Two polycarbonate wing skins, each 1.15 mm thick, butt together along a UAV's leading edge. They need something behind the seam that joins them.

The panel is 426 mm long and has no taper. Its nose is that of a NACA four-digit section on a 580 mm chord, 14% thick and with 3.5% camber at 40% of the chord; its radius is about 12 mm. Measure from the leading edge: the ribs can be set back to make room as far as 15 mm behind it, over the first 3 mm of depth under the skins. Neighbouring panels close against both ends.

When the wing twists, a shear of 3.3 N per mm of length passes from one skin to the other here. Temperatures run from -10 °C to 55 °C in the sun. The same part serves left and right wings, so we need 60 a year.

The joint wants a long, thin lap that moves with the skins. I take polycarbonate again: it swells exactly as they do, so heat puts no shear into the glue, and one adhesive suits both sides. It is formed over a mould of the nose.

The strip is a trough 0.95 mm thick, which lies 0.12 mm under the skins to leave a film of glue. It reaches 14 mm behind the leading edge, above and below. Measured round the curve, that gives a lap of about 23 mm on the upper skin and 20 mm on the lower one. The shear of 3.3 N/mm over 20 mm is 0.17 MPa in the glue, which is little even for a joint made by hand.

At 420 mm it ends 3 mm short of the panel at each end, so it can't touch the next panel. Since the section is the same all along, the strip fits either wing.

The model, in FreeCAD:

```python
"""Inner nose strip."""

import math

import FreeCAD as App
import Part
from FreeCAD import Vector

GLUE = 0.12  # bond line
ROOT_CHORD = 580
THICKNESS, CAMBER, CAMBER_AT = 0.14, 0.035, 0.4  # section
EDGE = 1.5  # half the trailing edge
SKIN = 1.15
NOSE_STRIP, NOSE_LAP = 0.95, 14  # the strip that both skins lap onto, and how far it reaches behind the leading edge
ROOT_X = 142
PANEL_X = 568


def spline(points):
    curve = Part.BSplineCurve()
    curve.interpolate(Points=points, Parameters=[float(k) for k in range(len(points))])
    return curve.toShape()


def foil(u, chord, thickness, camber, way):
    """Height of the upper (way 1) or lower (-1) face of a NACA four-digit section at the fraction u of its chord."""
    naca = 5 * (0.2969 * math.sqrt(u) - 0.126 * u - 0.3516 * u**2 + 0.2843 * u**3 - 0.1036 * u**4)
    half = thickness * chord * naca
    mean = camber * chord * (1 - ((u - CAMBER_AT) / (CAMBER_AT if u < CAMBER_AT else 1 - CAMBER_AT)) ** 2)
    return mean + way * (half + EDGE * u**2)


def panel_skin(x, s, way):
    """A point of a panel's skin: s runs from 0 at the leading edge to 1 at the rear edge."""
    u = s * s
    return Vector(x, u * ROOT_CHORD, foil(u, ROOT_CHORD, THICKNESS, CAMBER, way))


def panel_run(x, way, depth, count=7, steps=20):
    """The front of the upper or lower curve at x, depth under the skin."""
    run = [panel_skin(x, 0, way) + Vector(0, depth, 0)]
    for k in range(1, count + 1):
        point = panel_skin(x, k / steps, way)
        t = (point - panel_skin(x, k / steps - 1e-4, way)).normalize()
        run.append(point + Vector(0, way * t.z, -way * t.y) * depth)
    return run


STRIP_DEPTHS = (SKIN + GLUE, SKIN + GLUE + NOSE_STRIP)
STRIP_LENGTH = PANEL_X - ROOT_X - 6


def nose_section(x, depth):
    points = panel_run(x, 1, depth)[::-1] + panel_run(x, -1, depth)[1:]
    return Part.Face(Part.Wire([spline(points), Part.makeLine(points[-1], points[0])]))


def nose_body(depth, overrun=10):
    """The front of a panel, depth under its skin, seen from its strip's place."""
    length = STRIP_LENGTH + 2 * overrun
    return nose_section(-length / 2, depth).extrude(Vector(length, 0, 0))


def make_nose_strip():
    strip = nose_body(STRIP_DEPTHS[0])
    strip = strip.common(Part.makeBox(STRIP_LENGTH, NOSE_LAP + 5, 100, Vector(-STRIP_LENGTH / 2, -5, -50)))
    return strip.cut(nose_body(STRIP_DEPTHS[1]))


result = make_nose_strip()
Part.show(result)
```
